This shaft carries a servo motor's rotor and a belt pulley at 3000 rpm. Positions run from the mounting face, rearward positive.

- Pulley: bore 19 H7, seated against a stop at -4.5. The shaft ends at -35, with a DIN 6885 key 6 x 6 x 25 from that end and an M6 end hole.
- Seal lip: on 20 mm, near 0.
- Front bearing: bore 20, 3.5 to 15.5, fixed both ways on the shaft.
- Rotor core: bore 22, 19.5 to 57.2, pressed on from the rear; a tab 2.9 wide reaches in to 10.1 from the axis.
- Rear bearing: bore 15, 67 to 76.
- Encoder hub: bore 8, 80.5 to 86.5, with an M3 set screw at 83.9.

The belt pulls 390 N at -31.5. Peak torque is 7.17 N m, and thrust 145 N either way. We make 60,000 a year.

Everything behind the front bearing goes on from the tail, so the diameters step down from a collar of 25.5. The front bearing stops on one side of the collar and the rotor core on the other. A groove 1.3 wide takes the circlip that holds the bearing from the front.

The largest bending moment is 390 N x 41 mm = 16.0 N m at the front bearing. On 20 mm that is 20 MPa, and about the same in the circlip groove of 19 before its notch effect. That is easy for C45, so the bores set the sizes and not strength. The shaft is turned from bar at both ends. Journals, rotor seat and output end are then ground: 20.005 and 15.005 for the bearings, 22.02 for a 0.02 press in the core.

The rotor's keyway is 3 wide and runs out over a neck of 19, so the tab can slide in from behind. The tail has a flat 5.5 long for the set screw, which keeps its burr out of the hub's bore.

The model, in CadQuery:

```python
"""Shaft."""

from math import radians, tan
import cadquery as cq

FRONT_BEARING, FRONT_BEARING_Z = (20, 42, 12), 3.5  # 6004
REAR_BEARING, REAR_BEARING_Z = (15, 32, 9), 67  # 6002
SHAFT_CLIP = (19, 1.3, 1.2)  # DIN 471
BORE_CLIP_Z = FRONT_BEARING_Z + FRONT_BEARING[2]
SHEET, SHEETS, STACK_Z = 0.35, 102, 20.5
STACK = SHEET * SHEETS
ROTOR_BORE = 22
ROTOR_KEYWAY = (3, 9.9)
PLATE_T = 1
SHAFT_D, SHAFT_OUT, SHOULDER_Z = 18.99, 35, -4.5
KEY_W = 6
KEY_L = 25
KEY_FLOOR = 6
KEYWAY_W = KEY_W - 0.02  # P9
END_THREAD, END_DRILL, END_CHAMFER = 20, 24, 0.6
FRONT_JOURNAL, REAR_JOURNAL = FRONT_BEARING[0] + 0.005, REAR_BEARING[0] + 0.005  # k5
COLLAR_D, ROTOR_SEAT_D, NECK_D = 25.5, ROTOR_BORE + 0.02, 19
TAIL_D, TAIL_Z, TAIL_END, TAIL_FLAT = 7.98, 76.5, 86.5, (3.5, 5.5)  # flat: from the axis, length


def round_piece(corners):
    """A round piece from the (diameter, z) corners of its half section."""
    return (
        cq.Workplane("XZ")
        .polyline([(d / 2, z) for d, z in corners])
        .close()
        .revolve(360, (0, 0, 0), (0, 1, 0))
    )


def tapped_hole(d, core, thread, drilled, chamfer):
    """A blind tapped hole up from z = 0, with a chamfered mouth and the drill's point."""
    point = core / 2 / tan(radians(70))
    return round_piece([
        (0, 0), (d + 2 * chamfer, 0), (d, chamfer), (d, thread),
        (core, thread), (core, drilled), (0, drilled + point),
    ])


FRONT_CLIP_Z = FRONT_BEARING_Z - SHAFT_CLIP[1]
COLLAR_END, ROTOR_END = STACK_Z - PLATE_T, STACK_Z + STACK + PLATE_T
KEY_END = KEY_L - SHAFT_OUT

# The shaft from its output end to its tail
shaft = round_piece([
    (0, -SHAFT_OUT),
    (SHAFT_D - 1.6, -SHAFT_OUT),
    (SHAFT_D, 0.8 - SHAFT_OUT),
    (SHAFT_D, SHOULDER_Z),
    (FRONT_JOURNAL - 0.5, SHOULDER_Z),
    (FRONT_JOURNAL, SHOULDER_Z + 0.6),
    (FRONT_JOURNAL, BORE_CLIP_Z),
    (COLLAR_D, BORE_CLIP_Z),
    (COLLAR_D, COLLAR_END),
    (ROTOR_SEAT_D, COLLAR_END),
    (ROTOR_SEAT_D, ROTOR_END + 1),
    (ROTOR_SEAT_D - 0.8, ROTOR_END + 2),
    (NECK_D, ROTOR_END + 2),
    (NECK_D, REAR_BEARING_Z),
    (REAR_JOURNAL, REAR_BEARING_Z),
    (REAR_JOURNAL, TAIL_Z - 0.5),
    (REAR_JOURNAL - 1, TAIL_Z),
    (TAIL_D, TAIL_Z),
    (TAIL_D, TAIL_END - 0.5),
    (TAIL_D - 1, TAIL_END),
    (0, TAIL_END),
])

# Clip groove
shaft = shaft.cut(round_piece([
    (SHAFT_CLIP[0], FRONT_CLIP_Z), (COLLAR_D, FRONT_CLIP_Z),
    (COLLAR_D, FRONT_BEARING_Z), (SHAFT_CLIP[0], FRONT_BEARING_Z),
]))

# Tapped hole in the output end
shaft = shaft.cut(tapped_hole(6, 5, END_THREAD, END_DRILL, END_CHAMFER).translate((0, 0, -SHAFT_OUT)))

# Output keyway: one end square, one round
keyway = (
    cq.Workplane("YZ", origin=(KEY_FLOOR, 0, 0))
    .moveTo(-KEYWAY_W / 2, -SHAFT_OUT)
    .lineTo(KEYWAY_W / 2, -SHAFT_OUT)
    .lineTo(KEYWAY_W / 2, KEY_END - KEYWAY_W / 2)
    .threePointArc((0, KEY_END), (-KEYWAY_W / 2, KEY_END - KEYWAY_W / 2))
    .close()
    .extrude(KEY_W)
)
shaft = shaft.cut(keyway)

# Rotor keyway
rotor_keyway = (
    cq.Workplane("YZ", origin=(ROTOR_KEYWAY[1], 0, 0))
    .center(0, (COLLAR_END + ROTOR_END + 4) / 2)
    .slot2D(ROTOR_END + 4 - COLLAR_END + ROTOR_KEYWAY[0], ROTOR_KEYWAY[0], 90)
    .extrude(COLLAR_D)
)
shaft = shaft.cut(rotor_keyway)

# Flat on the tail
tail_flat = (
    cq.Workplane("XY", origin=(TAIL_FLAT[0], 0, TAIL_END - TAIL_FLAT[1]))
    .box(2, TAIL_D, TAIL_FLAT[1], centered=(False, True, False))
)
shaft = shaft.cut(tail_flat)

result = shaft
```
